- Closes the open end of a robot's elbow joint over its drive board, and comes off for service.
- Datum: the motor axis and the plane of the housing's rim.
- Rim: an oval 150 mm wide and 200 mm long, made of two 75 mm radii, one about the axis and one 50 mm to the −x side.
- The housing has four M4 threaded bosses flush with the rim, at x 47, y ±47 and at x −83.2, y ±57.5.
- A foam cord lies on the rim, from 0.8 to 2.5 mm inside its edge. It is 1.4 mm high and should be squeezed to 1 mm.
- Motor leads arch up to 10 mm above the rim.
- People work beside the arm and may bump into it: no sharp edges. Cardboard dust, indoors.
- 150 a year.

A light, rounded cover with no load but knocks suits ABS, and it keeps the leads insulated. It is injection moulded in one piece. All shapes draw along one line, with 1° on the outside and 0.6° on the screw wells, so the mould needs no slides and stays affordable at this volume.

The wall is 2.5 mm, which just covers the foam cord. The top is 25 mm above the rim plane, which leaves about 13 mm over the leads, and its edge is rounded to 9 mm.

Four pillars merge into the side wall and end 1 mm below the cap's rim. They stand on the housing's bosses, so the screws clamp solid plastic and the foam is always squeezed to 1 mm, as long as the plastic under the heads is not crushed.

The screw heads sink into wells with 3 mm of plastic under each head. The screws go in dry with a nylon patch, because threadlocker cracks ABS. Each head bears on 22.6 mm² of ABS, which yields at about 40 MPa, so 900 N, or some 0.7 N m, crushes it. The screws are tightened to 0.4 N m above the patch's own drag.

The wells cut through the rounded edge of the top, so plain mouths would be sharp, down to about 58° on the outer side. Each mouth therefore has a 1 mm round, which draws with its well. The rim's outer edge would be square from the mould, and gets a 0.3 mm break when its flash is trimmed. The foam starts 0.8 mm inside that edge, so the break stays clear of it.

The model, in build123d:

```python
"""Elbow cap. z runs up the motor axis, and the plane of the housing's rim is at z = 194."""

import math
from functools import cache
from types import SimpleNamespace as Sizes
from build123d import *

CLEAR = {3: 3.4, 4: 4.5, 5: 5.5, 6: 6.6, 8: 9, 10: 11, 12: 13.5, 16: 17.5}
CAP_HEAD = {3: 5.5, 4: 7, 5: 8.5, 6: 10, 8: 13, 12: 18, 16: 24}
MOULD_DRAFT = 1
PIN_DRAFT = 0.6
SLANT = 18
BAND_T = 1
CAP_WALL = 2.5
CAP_GAP = 1
SEAT_IN = 3.5
LARGE = Sizes(name="Large", d=180, neck=180, wall=6, bulge=38, blend=7, holes=16,
              socket=164, socket_depth=22, core=158, radial=(6, 20), radial_at=11, band=18,
              gear=170, gear_length=52, ring_z=8, race=140, cup=102, ratio=160, gear_size=40,
              gear_pcd=158, gear_screw=(6, 65), out_pcd=122, out_screw=(6, 25), out_grip=12, oring=(106, 2), flange_oring=(143, 2), hub_seal=(45, 52), press=0.08,
              flange_t=8, shoulder_t=14, shoulder_bore=140, bearing=(50, 65, 7), bearing_name="61810", waves=5, bore=42, tube=(38, 33),
              motor=115, rotor=74, stack=40, end_turn=9, sleeve=133, shield_t=8, shield_screw=(4, 16), shield_angles=(30, 110, 150, 210, 290, 330),
              brake=92, brake_length=24, brake_screw=(3, 30), lead_r=52, lead_d=5.5, leads=3, spacer_at=(30, 40), down_x=72,
              circlip=Sizes(groove=45.5, width=1.85, t=1.75, b=5, margin=4), puller=4)
MEDIUM = Sizes(name="Medium", d=150, neck=150, wall=5, bulge=50, blend=8, holes=16,
               socket=136, socket_depth=18, core=131, radial=(5, 16), radial_at=10, band=16,
               gear=142, gear_length=43, ring_z=7, race=116, cup=82, ratio=120, gear_size=32,
               gear_pcd=132, gear_screw=(5, 55), out_pcd=100, out_screw=(5, 20), out_grip=10, oring=(86, 2), flange_oring=(119, 2), hub_seal=(35, 42), press=0.07,
               flange_t=7, shoulder_t=12, shoulder_bore=118, bearing=(40, 52, 7), bearing_name="61808", waves=4, bore=33, tube=(30, 25),
               motor=94, rotor=60, stack=30, end_turn=8, sleeve=112, shield_t=8, shield_screw=(4, 16), shield_angles=(30, 110, 150, 210, 290, 330),
               brake=78, brake_length=19, brake_screw=(3, 30), lead_r=42, lead_d=4.2, leads=3, spacer_at=(30, 40), down_x=62,
               circlip=Sizes(groove=36, width=1.85, t=1.75, b=4.2, margin=3), puller=4)
SMALL = Sizes(name="Small", d=98, neck=94, wall=4, bulge=22, blend=6, holes=8,
              socket=86, socket_depth=14, core=82, radial=(4, 12), radial_at=8, band=12,
              gear=90, gear_length=31, ring_z=5, race=74, cup=52, ratio=100, gear_size=20,
              gear_pcd=84, gear_screw=(3, 40), out_pcd=62, out_screw=(3, 12), out_grip=6, oring=(54, 1.2), flange_oring=(76, 1.2), hub_seal=(21, 29), press=0.055,
              flange_t=5, shoulder_t=9, shoulder_bore=76, bearing=(25, 37, 7), bearing_name="6805", waves=3, bore=19, tube=(18, 15),
              motor=60, rotor=38, stack=20, end_turn=5, sleeve=73, shield_t=7, shield_screw=(3, 12), shield_angles=(20, 110, 200, 290),
              brake=48, brake_length=14, brake_screw=(3, 20), lead_r=26.5, lead_d=4, leads=1, spacer_at=(20, 26), down_x=40,
              circlip=Sizes(groove=22, width=1.3, t=1.2, b=2.8, margin=1.5), puller=3)
PILOT = 4
ENCODER_T = 5
BOARD_T = 1.6
UPPER_SPACER = 12
LEAD_GAP = 0.5
for j in (LARGE, MEDIUM, SMALL):
    j.branch_d = j.d - 2 * BAND_T
    j.shoulder_z = j.gear_length + j.flange_t
    j.cam_z = (5, 5 + j.gear_size // 2)
    j.circlip_z = j.cam_z[0] + j.circlip.margin  # DIN 471
    j.lead_x = [(k - (j.leads - 1) / 2) * (j.lead_d + LEAD_GAP) for k in range(j.leads)]
    j.front_bearing_z = j.gear_length + 3
    j.wall_z = j.front_bearing_z + j.bearing[2]
    j.stack_z = j.wall_z + 1 + j.end_turn
    j.sleeve_end = j.stack_z + j.stack + j.end_turn + 1 + PILOT
    j.rear_bearing_z = j.sleeve_end - PILOT
    j.brake_z = j.sleeve_end + j.shield_t
    j.motor_ring_z = j.brake_z + j.brake_length + 2
    j.reader_z = j.motor_ring_z + ENCODER_T + 1
    j.output_ring_z = j.reader_z + BOARD_T + 1
    j.board_z = j.reader_z + BOARD_T + UPPER_SPACER
    j.seat = j.bearing[0] - 2  # of the wave generator and the brake hub
    j.ring_seat = j.bearing[0] - 3
    j.shield_pcd = (j.motor + j.sleeve) / 2
    j.brake_pcd = j.brake - (8 if j is not SMALL else 5.5)
    j.ring_screw = (3 if j is not SMALL else 2, 5)
    j.pin_angle = 180 + 180 / j.holes
    j.cap_angles = (45, 120) if j is not SMALL else (35, 105)  # the cast bosses stay 4 mm clear of the board
BASE = Sizes(name="Base", joint=LARGE, branch_z=110, branch=115, step=32, rim=214, knee=35, top=242, edge=10, turn=90)
SHOULDER = Sizes(name="Shoulder", joint=LARGE, branch_z=110, branch=115, step=32, rim=206, knee=None, top=234, edge=10, turn=0)
ELBOW = Sizes(name="Elbow", joint=MEDIUM, branch_z=100, branch=105, step=26, rim=194, knee=None, top=219, edge=9, turn=180)
WRIST = Sizes(name="Wrist", joint=SMALL, branch_z=77, branch=68, step=20, rim=165, knee=None, top=173, edge=4, turn=-90)
TOOL = Sizes(name="Tool", joint=SMALL, branch_z=102, branch=68, step=43, rim=153, knee=47, top=192, edge=6, turn=0)
HOUSINGS = (BASE, SHOULDER, ELBOW, WRIST, TOOL)
PHASE_PITCH, LARGE_MOTOR_AT, SMALL_MOTOR_AT = 13.6, (-75, 0), (-38, 25)
LARGE_BOARD = Sizes(name="Large", x=(-100, 36), half=45, corners=(5, 5), hole=30, notch=(16, 31), spacer_at=LARGE.spacer_at, motor_at=LARGE_MOTOR_AT,
                    sockets={"shaft power": ("RADSOK plus", -43, 30), "shaft return": ("RADSOK minus", -55, 28), "shaft bus": ("Nano-Fit 6", -42, -26),
                             "branch power": ("RADSOK plus", -17, 38), "branch return": ("RADSOK minus", -19, 26.5), "branch bus": ("Nano-Fit 6", -28, -25),
                             "brake": ("GH2", -46, -39), "encoder": ("GH6", -62, -34),
                             **{f"phase {phase}": ("RADSOK phase", LARGE_MOTOR_AT[0], (k - 1) * PHASE_PITCH) for k, phase in enumerate("UVW")}})
SMALL_BOARD = Sizes(name="Small", x=(-60, 24), half=30, corners=(16, 3), hole=17, notch=(12, 18), spacer_at=SMALL.spacer_at, motor_at=SMALL_MOTOR_AT,
                    sockets={"shaft power": ("XT30", -51, -2), "shaft bus": ("Nano-Fit 6", -31, -10), "branch power": ("XT30", 10.5, -12), "branch bus": ("Nano-Fit 6", -31, -21),
                             "brake": ("GH2", -11.5, -26), "encoder": ("GH6", -18.5, -17), "tool": ("GH4", -24, 3), "motor": ("MR30", *SMALL_MOTOR_AT)})
LARGE.board, MEDIUM.board, SMALL.board = LARGE_BOARD, LARGE_BOARD, SMALL_BOARD
AIR_D = 6
TRUNK, TWIG = {"air": AIR_D, "power": 5.5, "return": 5.5, "bus": 5.5}, {"air": AIR_D, "power": 2.4, "return": 2.4, "bus": 4}
LARGE.lanes = MEDIUM.lanes = {"air": (7.5, 0), "power": (0, 7.5), "return": (-7.5, 0), "bus": (0, -7.5)}
LARGE.comb = MEDIUM.comb = {"air": 0, "power": 15, "return": 8, "bus": -8}
SMALL.lanes = {"air": (2.9, 0), "power": (-4.3, 1.6), "return": (-1.2, 4.5), "bus": (-2.2, -3.2)}
SMALL.comb = {"air": 0, "power": -9, "return": -5.5, "bus": -13.2}
LARGE.in_bore, MEDIUM.in_bore, SMALL.in_bore = TRUNK, TWIG, TWIG
LARGE.in_comb, MEDIUM.in_comb, SMALL.in_comb = TRUNK, TRUNK, TWIG
UP, DOWN = (Align.CENTER, Align.CENTER, Align.MIN), (Align.CENTER, Align.CENTER, Align.MAX)


def chamfered(points):
    """A closed outline, with a chamfer at each corner that has a third number."""
    out = []
    for before, p, after in zip(points[-1:] + points[:-1], points, points[1:] + points[:1]):
        for q in (before, after) if len(p) == 3 else (p,):
            share = p[2] / math.dist(p[:2], q[:2]) if len(p) == 3 else 0
            out.append((p[0] + (q[0] - p[0]) * share, p[1] + (q[1] - p[1]) * share))
    return out


def outline(points, plane=Plane.XY, radius=0):
    with BuildSketch(plane) as sketch:
        with BuildLine():
            Polyline(*chamfered(list(points)), close=True)
        make_face()
        if radius:
            fillet(sketch.vertices(), radius)
    return sketch.sketch


def rim_z(h, x):
    return h.rim - (0 if h.knee is None else max(h.knee - x, 0) * math.tan(math.radians(SLANT)))


def rim_line(h, lift=0):
    """The cap's seam seen from the side, as (x, z) from the branch's side to the oval's."""
    far = h.joint.d
    return [(x, rim_z(h, x) + lift) for x in (far, h.knee, -far) if x is not None]


def cut_at_rim(h, lift, mode):
    far = h.joint.d
    extrude(outline([*rim_line(h, lift), (-far, -far), (far, -far)], Plane.XZ), far, both=True, mode=mode)


def oval(j, less, z):
    with BuildSketch(Plane.XY.offset(z)) as sketch:
        with Locations((-j.bulge / 2, 0)):
            SlotCenterToCenter(j.bulge, j.d - 2 * less)
    return sketch.sketch


def cap_screw_size(h):
    return 3 if h.joint is SMALL else 4


def pillar_r(h):
    return CAP_HEAD[cap_screw_size(h)] / 2 + 1.6


def cap_seats(h):
    """Where the cap's four screws seat: x, y, z and the direction of the wall."""
    j = h.joint
    r, (front, rear), seats = j.d / 2 - pillar_r(h) - SEAT_IN, j.cap_angles, []
    for middle, angle in ((0, front), (0, -front), (-j.bulge, rear), (-j.bulge, -rear)):
        x, y = middle + r * math.cos(math.radians(angle)), r * math.sin(math.radians(angle))
        seats.append((x, y, round(rim_z(h, x - pillar_r(h) - 1), 1), angle))
    return seats


def lug(x, y, z, angle, radius):
    """A boss's outline, run out into the wall beside it."""
    with BuildSketch(Plane.XY.offset(z)) as sketch:
        with Locations(Pos(x, y) * Rot(0, 0, angle) * Pos(radius, 0)):
            SlotCenterToCenter(2 * radius, 2 * radius)
    return sketch.sketch


def cap_dome(h, less, bottom):
    """The cap's outside, or with less its inside, from that height up."""
    j, low = h.joint, rim_z(h, -h.joint.d / 2 - h.joint.bulge)
    with BuildPart() as dome:
        grown = (low - bottom) * math.tan(math.radians(MOULD_DRAFT))
        extrude(oval(j, less - grown, bottom), h.top - less - bottom, taper=MOULD_DRAFT)
        fillet(dome.edges().group_by(Axis.Z)[-1], h.edge - less)
    return dome.part


CAP_GRIP = 3
MOUTH_ROUND, RIM_BREAK = 1, 0.3  # on the wells' mouths; on the rim's outer edge, made when the flash is trimmed


def cap_pins(h):
    """Counterbores and holes of the four screws."""
    d = cap_screw_size(h)
    with BuildPart() as pins:
        for x, y, z, _ in cap_seats(h):
            r, length = CAP_HEAD[d] / 2 + 0.3, h.top - z - CAP_GRIP + 1
            with Locations((x, y, z + CAP_GRIP)):
                Cone(r, r + length * math.tan(math.radians(PIN_DRAFT)), length, align=UP)
                Cylinder(CLEAR[d] / 2, CAP_GRIP, align=DOWN)
    return pins.part


@cache
def cap_parts(index):
    """The cap's blank without its hollow, and the hollow that the core forms."""
    h = HOUSINGS[index]
    low = rim_z(h, -h.joint.d) - 5
    with BuildPart() as pillars:
        for x, y, z, angle in cap_seats(h):
            extrude(lug(x, y, z, angle, pillar_r(h)), h.top - z, taper=-PIN_DRAFT)
    with BuildPart() as hollow:
        add(cap_dome(h, CAP_WALL, low))
        add(pillars.part, mode=Mode.SUBTRACT)
    with BuildPart() as blank:
        add(cap_dome(h, 0, low))
        cut_at_rim(h, CAP_GAP, Mode.SUBTRACT)
        for x, y, z, _ in cap_seats(h):
            with Locations((x, y, z)):
                length = rim_z(h, x + pillar_r(h)) + CAP_GAP + 0.5 - z
                Cone(pillar_r(h) - 0.3, pillar_r(h) - 0.3 + length * math.tan(math.radians(MOULD_DRAFT)), length, align=UP)
    return blank.part, hollow.part


h = ELBOW

blank, hollow = cap_parts(HOUSINGS.index(h))
with BuildPart() as cover:
    add(blank)
    rim = cover.faces().filter_by(Axis.Z).group_by(Axis.Z)[1][0]  # only the pillars' feet lie lower
    chamfer(rim.outer_wire().edges(), RIM_BREAK)
    add(hollow, mode=Mode.SUBTRACT)
    add(cap_pins(h), mode=Mode.SUBTRACT)
    # The mouths run from the flat top down over its rounded edge
    mouths = [e for e in cover.edges() for x, y, *_ in cap_seats(h)
              if e.center().Z > h.top - CAP_WALL and math.dist((e.center().X, e.center().Y), (x, y)) < pillar_r(h)]
    fillet(mouths, MOUTH_ROUND)

result = cover.part
```
